A ceramic cartridge in a kitchen tap has to be pressed on its seat, and this part does the pressing. Distances run outward from the cartridge's shoulder.

- The shoulder is a flat plastic ring, 35 mm outside. A 26 mm collar rises 11 mm from its middle.
- The branch round it has an M38 x 1 female thread up to its end face at 12 mm.
- Tightening torque is about 10 N·m, with an ordinary socket spanner that can't enter the branch.
- A cover ring goes over it afterwards. From 6.8 mm outward the space inside that ring is 34.5 mm across, and its lip closes in at 19.3 mm.
- The lever's post and boss move through the middle; keep 26 mm clear.
- It must come out again when the cartridge is changed.
- Dry, but in a damp place. 30,000 a year.

The spanner can't enter the branch, so the nut has to bring its hexagon out to the spanner. It is 18.3 mm long and stands 6.3 mm out of the branch, still 1 mm short of the cover's lip.

The hexagon is 30 mm across flats, with its corners turned down to 34 mm to clear the 34.5 mm cover. Only the first 6 mm carries the M38 x 1 thread, chamfered at both ends, which leaves 0.8 mm to the cover ring. The 26.5 mm bore clears the collar and leaves a flat face on the shoulder.

At 10 N·m the thread pulls about 10 / (0.2 × 0.038) = 1.3 kN. Over the 410 mm² of shoulder that is 3.2 MPa, which the plastic bears. The nut is turned from hollow CW617N brass bar, which wastes little on so large a bore, and the hexagon is milled.

The part in OpenSCAD (millimetres):

```openscad
// Clamp nut.

$fn = 96;

NUT_THREAD = 38;
NUT_BORE = 26.5;
NUT_THREAD_L = 6;
NUT_CHAMFER = 0.7;
NUT_L = 18.3;
NUT_AF = 30;
NUT_CORNERS = 34;  // the hexagon stands 6.3 out of the branch

eps = 0.01;

module hexagon() {
    translate([0, 0, NUT_THREAD_L - eps])
        linear_extrude(NUT_L - NUT_THREAD_L + eps)
            intersection() {
                circle(d = NUT_AF / cos(30), $fn = 6);
                circle(d = NUT_CORNERS);
            }
}

module thread_disc() {
    hull() {
        cylinder(d = NUT_THREAD - 2 * NUT_CHAMFER, h = NUT_THREAD_L);
        translate([0, 0, NUT_CHAMFER])
            cylinder(d = NUT_THREAD, h = NUT_THREAD_L - 2 * NUT_CHAMFER);
    }
}

module nut() {
    difference() {
        union() {
            thread_disc();
            hexagon();
        }
        translate([0, 0, -eps])
            cylinder(d = NUT_BORE, h = NUT_L + 2 * eps);
    }
}

nut();
```
